We need the head plate of a telescopic mast's moving stage: two hydraulic rams push it up, and the chain sheaves hang from it. Lengths run back from the uprights' front faces, widths from the centre line; mm.

- Uprights end under it: channels from 0 to 110 in length, 277 to 322 in width.
- Rams: at length -40, width ±305, each pushing with up to 17.8 kN through a seat. A shoulder screw with an 18 mm head holds each from above; head and rubber washer together stand 11 high and must not stick out.
- Sheave cheeks: centred at length 15, 64 long, between 180 and 244 in width. Each sheave pulls down with up to 17.2 kN.
- A sensor post fills everything ahead of -128.
- An inductive switch with 4 mm range faces one side edge, at length 76 and width 361; it must see the plate when the mast is down.

200 a year.

All the forces are square to the plate and act close to the uprights, so a flat plate can take them without ribs. I choose 25 mm S355, laser-cut.

Each ram pushes 40 ahead of an upright: 17.8 kN x 40 mm = 712 N m. The plate is about 200 wide there, which gives 34 MPa. The sheave hangs 65 inside the upright: 17.2 kN x 65 mm = 1118 N m over 219 of plate, 49 MPa.

The two loaded ends are joined by a bridge 58 wide along the front edge, 23 behind the post. The outline widens round each ram and runs back over the uprights and cheeks, all of which are welded to its underside.

Each ram has a 14 mm hole with a counterbore of 25, 15 deep, so the screw's head lies 4 below the surface. Beside the switch the edge stands at width 358, a gap of 3. An oblong window opens over each channel.

The part in CadQuery (millimetres):

```python
"""Crown. The inner mast's head plate: the rams push it, and the sheaves hang under it.

The uprights' front faces lie at x = 385, and x runs back; the plate's underside is z = 0."""

import cadquery as cq

MAST_X = 440
CHANNEL_W = 110
CHANNEL_T = 15
MAST_BACK = MAST_X + CHANNEL_W / 2
OUTER_Y, STUB_ROOM = 370, 33
INNER_Y = OUTER_Y - CHANNEL_T - STUB_ROOM
CROWN_T = 25
CHAIN_Y = 212
RAM_X = 345
RAM_Y = 305
SEAT_BORE = 14
CROWN_SINK = (25, 15)

RAMS = [(RAM_X, -RAM_Y), (RAM_X, RAM_Y)]

edge = OUTER_Y - 12  # the mast switch sees it

# Half of the outline, as (x, y, corner radius); it is symmetric in y
half = [
    (280, 284, 20),
    (345, 370, 20),
    (412, 370, 20),
    (440, edge, 20),
    (MAST_BACK + 4, edge, 12),
    (MAST_BACK + 4, 266, 12),
    (442, 256, 12),
    (442, CHAIN_Y - 40, 25),
    (372, CHAIN_Y - 46, 20),
    (338, CHAIN_Y - 74, 30),
]
corners = half + [(x, -y, r) for x, y, r in reversed(half)]

crown = cq.Workplane("XY").polyline([(x, y) for x, y, _ in corners]).close().extrude(CROWN_T)
for radius in sorted({r for _, _, r in corners}):
    spots = [cq.Vector(x, y, CROWN_T / 2) for x, y, r in corners if r == radius]
    crown = (
        crown.edges("|Z")
        .filter(lambda e: any((e.Center() - s).Length < 1e-3 for s in spots))
        .fillet(radius)
    )

slots = (
    cq.Workplane("XY")
    .pushPoints([(MAST_X + 8, INNER_Y - 29), (MAST_X + 8, 29 - INNER_Y)])
    .box(56, 22, CROWN_T, centered=(True, True, False))
    .edges("|Z")
    .fillet(10)
)
crown = crown.cut(slots)

crown = (
    crown.faces(">Z")
    .workplane(origin=(0, 0, CROWN_T))
    .pushPoints(RAMS)
    .cboreHole(SEAT_BORE, *CROWN_SINK)
)

result = crown
```
